The left thigh of a toy dinosaur has a window at its front for a separate dark panel with reptile skin and claw marks. Datum: the hip axis on the thigh's middle plane; x to the tail, y up, z outward.

The window's edge runs smoothly through (-62, -3), (-42, 2), (-26, 9), (-12, 0), (-10, -20), (-19, -40), (-27, -60), (-36, -76) and (-46, -79), then straight to (-62, -78). It widens outward by 0.6 degrees.

The panel continues the thigh's skin. At y = -1, -19, -36, -52, -66 and -78 the skin starts on the middle plane at x = -56, -48, -42, -39, -40 and -43. It rises to crests 29, 28, 25, 22, 20.5 and 20.5 mm high at x = 7, 3, -6, -11, -11 and -13.

The inner thigh shell meets it on the middle plane, with 2.5 mm screw holes at (-40, -9) and (-30, -54), each in a recess 4.2 mm across and 1 mm deep. No fastener may show. We make 150,000 a year in two-part moulds.

A separate piece gets its dark colour from the material, so nothing has to be masked and sprayed. I mould it in ABS, 1.8 mm thick, and open the mould along z.

The edge stands about 0.1 mm inside the window at the middle plane, and leans inward by 0.6 degrees. The panel therefore drops in from outside without scraping.

Two bosses of 4.6 mm reach from the skin to the middle plane. Tapping screws come up into them from the inner shell, so the outside stays clean. A 4 mm spigot on each, 0.9 mm long, enters the shell's recess and locates the panel.

The scales are low six-sided plates in rows 4.35 mm apart, at most 0.45 mm proud. Where the skin is steep their tops lean uphill, so that they still leave the mould, and where it is too steep I leave them off. Three slashes are cut 0.65 mm deep, which leaves over 1.1 mm of wall.

The model, in build123d:

```python
"""Left thigh panel."""

import functools
import math
from itertools import accumulate
from build123d import *

WALL = 1.8
DRAFT = 1.5
BORE_DRAFT = 0.55
PILOT_D = 1.8
PILOT_DEPTH = 7.5
BOSS_D = 4.6
SPIGOT_D = 4.0
LEAD_IN = 0.3
THIGH = [(-29, 32, 30, 33, 19, 2.2, 2.2, 0.55), (-44, 19, 42, 19, 25, 2.3, 2.3, 0.6), (-56, -1, 45, -2, 29, 2.4, 2.3, 0.62), (-48, -19, 40, -20, 28, 2.5, 2.1, 0.58), (-42, -36, 28, -37, 25, 2.6, 2, 0.52),
         (-39, -52, 19, -52, 22, 2.7, 2.1, 0.48), (-40, -66, 20, -66, 20.5, 2.8, 2.4, 0.48), (-43, -78, 28, -78, 20.5, 2.8, 2.1, 0.42), (-48, -88, 36, -88, 20.5, 2.8, 1.9, 0.4), (-45, -100, 35, -100, 20.5, 2.8, 1.9, 0.4)]
THIGH_INSIDE = [(5, 4), (5, 4), (5, 4), (5, 4), (5.2, 3.8), (14, 3), (19.5, 2.8), (20.5, 2.7), (20.5, 2.6), (20.5, 2.6)]
THIGH_DOME = 11
PANEL = [[(-62, -3), (-42, 2), (-26, 9), (-12, 0), (-10, -20), (-19, -40), (-27, -60), (-36, -76)], [(-46, -79)], [(-62, -78)]]
SLASHES = [((-48, -12), (-19, -2)), ((-44, -27), (-18, -20)), ((-39, -44), (-24, -43))]
PANEL_SCREWS = [(-40, -9), (-30, -54)]


def arch(ax, ay, bx, by, depth, na, nb, crest, base, lean, tip):
    """A section that stands on the line a to b at height base and rises by depth, highest at the fraction crest.
    na, nb: 2 is an ellipse, 6 nearly square. lean is the draft of its flanks, tip that of its plane."""
    a, b = Vector(ax, ay), Vector(bx, by)
    top, up, quarters = a + (b - a) * crest, Vector(0, 0, 1) + (b - a).normalized().cross(Vector(0, 0, tip)), []
    for foot, power in ((a, na), (b, nb)):
        q = power / (power - 1)
        reach = (math.cos(math.pi / 6) ** q + 0.5 ** q) ** (1 / q)
        flank, corner, draft = 2 * reach - math.sqrt(3), reach / (math.cos(math.pi / 6) + 0.5), min(lean * depth / (foot - top).length, 0.4)
        quarters.append([top + (foot - top) * (run * (1 - draft * rise)) + up * (base + depth * rise) for run, rise in ((1, 0), (1, flank), (corner, corner), (flank, 1))])
    poles = quarters[0] + quarters[1][::-1]
    return Wire([Edge.make_bspline(poles, [0, 0, 0, 1, 2, 3, 4, 5, 6, 6, 6], 2), Edge.make_line(poles[-1], poles[0])])


def even(rows, count):
    """Rows at even steps, on curves that pass through the given ones without overshooting them."""
    steps = [math.hypot((math.dist(a[:2], b[:2]) + math.dist(a[2:4], b[2:4])) / 2, b[4] - a[4], b[8] - a[8]) for a, b in zip(rows, rows[1:])]
    rates = [[(v - u) / h for u, v in zip(a, b)] for a, b, h in zip(rows, rows[1:], steps)]
    slopes = [rates[0], *([2 * p * q / (p + q) if p * q > 0 else 0 for p, q in zip(a, b)] for a, b in zip(rates, rates[1:])), rates[-1]]
    out = []
    for i in range(count):
        s, k = i * sum(steps) / (count - 1), 0
        while k < len(steps) - 1 and s > steps[k]:
            s, k = s - steps[k], k + 1
        t, h = s / steps[k], steps[k]
        out.append([(1 + 2 * t) * (1 - t) ** 2 * a + t * (1 - t) ** 2 * h * p + t * t * (3 - 2 * t) * b + t * t * (t - 1) * h * q for a, b, p, q in zip(rows[k], rows[k + 1], slopes[k], slopes[k + 1])])
    return out


def filled(rows):
    """Rows (ax, ay, bx, by, depth, na, nb, crest, base) with what is left off: ellipses, highest in the middle, on z = 0."""
    return [[*r, *(2, 2, 0.5, 0)[len(r) - 5:]] for r in rows]


def slants(rows):
    """For each row: how much longer a way through the wall is at a, at b and at the crest than the wall is thick."""
    out = []
    for k, r in enumerate(rows):
        p, q = rows[max(k - 1, 0)], rows[min(k + 1, len(rows) - 1)]
        across = Vector(r[2] - r[0], r[3] - r[1]).normalized()
        rails = [Vector(q[i] - p[i], q[i + 1] - p[i + 1]) for i in (0, 2)]
        ahead = [max(abs(across.cross(v).Z), 1e-6) for v in rails]
        out.append([*(min(v.length / h, 4) for v, h in zip(rails, ahead)), min(math.hypot(1, (q[4] + q[8] - p[4] - p[8]) / (sum(ahead) / 2)), 4)])
    return out


def hull(rows, inset=0.0, start=None, end=None, count=14, ruled=False):
    """Half a smooth body, on z = 0, through rows. start, end: None leaves that end open, 0 closes it flat, a length closes it with a dome.
    With inset: the room inside, which runs past the parting face and, behind a full wall, past an open end."""
    rows, sink = filled(rows) if ruled else even(filled(rows), count), max(inset, 0) / 2
    moved = []
    for r, (sa, sb, sc) in zip(rows, slants(rows)):
        u, span = Vector(r[2] - r[0], r[3] - r[1]).normalized() * inset, math.dist(r[:2], r[2:4])
        moved.append([r[0] + u.X * sa, r[1] + u.Y * sa, r[2] - u.X * sb, r[3] - u.Y * sb, r[4] - inset * sc + sink, r[5], r[6], (r[7] * span - inset * sa) / (span - inset * (sa + sb)), r[8] - sink])
    rows = moved
    for way, dome in ((1, start), (-1, end)):
        rows = rows[::way]
        r, s = rows[:2]
        out = Vector(r[3] - r[1], r[0] - r[2]).normalized()
        ahead = out.dot(Vector(r[0] + r[2] - s[0] - s[2], r[1] + r[3] - s[1] - s[3])) / 2
        if dome:
            top = Vector(r[0], r[1]) + Vector(r[2] - r[0], r[3] - r[1]) * r[7]
            closing = min(max((math.dist(s[:2], s[2:4]) / math.dist(r[:2], r[2:4]) - 1) * (dome - inset) / abs(ahead), 0), 0.4)
            begun = closing / (1 - closing)  # the dome carries on the body's slope
            for f in (0.96, 0.87, 0.74, 0.56, 0.36, 0.14):
                rise = (dome - inset) * (math.sqrt(1 - f * f * (1 - begun ** 2)) - begun) / (1 - begun)
                a, b = (top + (Vector(*p) - top) * f + out * math.copysign(rise, ahead) for p in (r[:2], r[2:4]))
                rows.insert(0, [a.X, a.Y, b.X, b.Y, (r[4] - sink) * f + sink, *r[5:]])
        else:
            rows[0] = [u + (u - v) * (max(inset - 1, 0) if dome is None else -inset) / abs(ahead) for u, v in zip(r, s)]
        rows = rows[::way]
    if start or end:
        rows = even(rows, count + 6 * bool(start) + 6 * bool(end))
    slope = math.tan(math.radians(DRAFT))
    tips = [math.copysign(slope, ahead) * (1 - 2 * k / (len(rows) - 1)) for k in range(len(rows))]
    return Solid.make_loft([arch(*r, slope * max(s[:2]), tip) for r, s, tip in zip(rows, slants(rows), tips)], ruled)


def contour(points, z=0.0, grow=0.0):
    """A closed outline at height z, grown outward. points: a list of runs, each a spline from one corner to the next; or one smooth run all round."""
    runs = points if isinstance(points[0], list) else [points]
    ring = [Vector(*p) for run in runs for p in run]
    turn = math.copysign(1, sum(p.cross(q).Z for p, q in zip(ring, ring[1:] + ring[:1])))
    moved = []
    for p, q, r in zip(ring[-1:] + ring, ring, ring[1:] + ring[:1]):
        m, n = (v.normalized().cross(Vector(0, 0, turn)) for v in (q - p, r - q))
        moved.append(q + (m + n) * (grow / max(1 + m.dot(n), 0.25)) + Vector(0, 0, z))
    if runs is not points:
        return Wire([Edge.make_spline(moved, periodic=True, parameters=[0, *accumulate((q - p).length for p, q in zip(ring, ring[1:] + ring[:1]))])])
    firsts, moved = [0, *accumulate(map(len, runs))], moved + moved[:1]
    return Wire([Edge.make_line(moved[i], moved[j]) if j == i + 1 else Edge.make_spline(moved[i:j + 1]) for i, j in zip(firsts, firsts[1:])])


def corners(*points):
    return [[p] for p in points]


def prism(points, z0, z1, grow=0.0, draft=0.0):
    """The outline drawn from z0 to z1; it narrows by draft on the way."""
    if not draft:
        return Solid.extrude(Face(contour(points, z0, grow)), (0, 0, z1 - z0))
    return Solid.make_loft([contour(points, z0, grow), contour(points, z1, grow - abs(z1 - z0) * math.tan(math.radians(draft)))], True)


def post(x, y, d, z0, z1, draft=0.7):
    """A round post that is d across at z1, and widens by draft toward z0."""
    plane, high = Plane((x, y, z0), z_dir=(0, 0, z1 - z0)), abs(z1 - z0)
    return Solid.make_cone(d / 2 + high * math.tan(math.radians(draft)), d / 2, high, plane) if draft else Solid.make_cylinder(d / 2, high, plane)


def turned(profile, axis=Axis.Z):
    """A body of revolution from corners (radius, height) about Z, or (length, radius) about X."""
    return Solid.revolve(Face(Wire.make_polygon([(a, 0, b) if axis == Axis.Z else (a, -b, 0) for a, b in profile])), 360, axis)


def peg(x, y, d, z0, z1, draft=BORE_DRAFT, lead=LEAD_IN):
    """A post with a lead-in at its end, z1."""
    high, r = abs(z1 - z0), d / 2
    return Plane((x, y, z0), z_dir=(0, 0, z1 - z0)).location * turned([(0, 0), (r + high * math.tan(math.radians(draft)), 0), (r, high - lead), (r - lead, high), (0, high)])


def polar(radius, angle, about=(0, 0)):
    return (about[0] + radius * math.cos(math.radians(angle)), about[1] + radius * math.sin(math.radians(angle)))


def within(point, outline):
    ring = [p for run in outline for p in run] if isinstance(outline[0], list) else outline
    return sum((p[1] > point.Y) != (q[1] > point.Y) and point.X < p[0] + (point.Y - p[1]) * (q[0] - p[0]) / (q[1] - p[1]) for p, q in zip(ring, ring[1:] + ring[:1])) % 2


def scale_plate(point, normal, along, pitch, pull, number):
    """A low six-sided plate. Where the skin is steep, its top lies uphill, so that its lower flank leaves the mould."""
    facing, sunk = normal.dot(pull), 0.35
    high = min(0.45, 0.55 * pitch * math.tan(math.asin(min(facing, 0.9)) - 0.03) - sunk)
    if high < 0.15:
        return []
    seat, run = Plane(point, x_dir=along - normal * along.dot(normal), z_dir=normal), (high + sunk) / math.tan(min(math.asin(min(facing, 1)) - 0.03, 1.1))
    foot = [seat.from_local_coords((*polar(pitch * (0.52 + 0.03 * math.sin(7 * number + 2.4 * k)), 60 * k), -sunk)) for k in range(6)]
    shrink = (run + 0.4) / (0.87 * pitch)
    apex = point - normal * sunk + (pull - normal * facing + along * 1e-3).normalized() * ((run - 0.4) / 2 / shrink)
    apex -= normal * (normal.dot(apex - point) + sunk)
    return [Solid.make_loft([Wire.make_polygon(foot), Wire.make_polygon([p + (apex - p) * shrink + normal * (high + sunk) for p in foot])], True)]


def scales(form, a, b, outline, pitch, pull=(0, 0, 1)):
    """Reptile scales on form, inside outline, in rows round the line a to b."""
    skin, a, b, out = max(form.faces(), key=lambda f: f.area * (f.geom_type != GeomType.PLANE)), Vector(*a), Vector(*b), []
    along = (b - a).normalized()
    side, ring = Vector(0, 0, 1).cross(along), [p for run in outline for p in run] if isinstance(outline[0], list) else outline
    for row in range(int((b - a).length / (0.87 * pitch)) + 1):
        centre = a + along * (row * 0.87 * pitch)
        for way in (1, -1):
            angle, step, edge = 0, 0.5 if row % 2 else (1 - way) / 2, max(way * side.dot(Vector(*p)) for p in ring)
            while abs(angle) < 1.5:
                hits = [h for h in skin.find_intersection_points(Axis(centre, Vector(0, 0, math.cos(angle)) + side * math.sin(angle))) if h[0].Z > 0]
                if not hits or way * side.dot(hits[0][0]) > edge:
                    break
                point, normal = hits[0]
                if not step and point.Z > 0.55 * pitch and within(point, outline):
                    out += scale_plate(point, normal, along, pitch, Vector(pull), len(out))
                angle, step = angle + way * (step or 1) * pitch * abs(normal.dot((point - centre).normalized())) / (point - centre).length, 0
    return out


def bosses(points, d=BOSS_D):
    return [post(x, y, d, 70, -2) for x, y in points]


def hollow(room, *kept):
    """Takes the room out of the part that is being built, and leaves the bosses and ribs standing in it."""
    add(room.cut(*kept) if kept else room, mode=Mode.SUBTRACT)


def pilot(x, y, mouth, way=1, depth=PILOT_DEPTH):
    """The cored hole that a tapping screw cuts its thread in."""
    return post(x, y, PILOT_D - 0.02 * depth, mouth - 0.1 * way, mouth + way * depth, BORE_DRAFT)


def screw_pilots(points):
    add([peg(x, y, SPIGOT_D, 0, -0.9, 0) for x, y in points])
    add([pilot(x, y, -0.9) for x, y in points], mode=Mode.SUBTRACT)


@functools.cache
def thigh_form(inset, inner=False):
    rows = [(*r[:4], depth, n, n, 0.5) for r, (depth, n) in zip(THIGH, THIGH_INSIDE)] if inner else THIGH
    return hull(rows, inset, start=THIGH_DOME, count=18)


def panel_outline(grow=0.0):
    return prism(PANEL, -1, 34, grow - 0.07, draft=0.6)


def slash(a, b):
    a, b = Vector(*a), Vector(*b)
    side = (b - a).normalized().cross(Vector(0, 0, 2.2))
    return corners(*((p.X, p.Y) for p in (a, a + (b - a) * 0.45 + side, b, a + (b - a) * 0.6 - side)))


@functools.cache
def make_left_thigh_panel():
    """Scaled, with three slashes; screwed on from inside the thigh."""
    form = thigh_form(0)
    plates = [s for s in scales(form, (-14, 12), (-14, -80), PANEL, 5) if not any(within(s.center(), slash(*ends)) for ends in SLASHES)]
    with BuildPart() as part:
        add(form)
        hollow(thigh_form(WALL), *bosses(PANEL_SCREWS))
        screw_pilots(PANEL_SCREWS)
        add(plates)
        add(Compound([prism(slash(*ends), 6, 40, draft=-1) for ends in SLASHES]) - thigh_form(0.65), mode=Mode.SUBTRACT)
        add(panel_outline(), mode=Mode.INTERSECT)
    return part.part


result = make_left_thigh_panel()
```
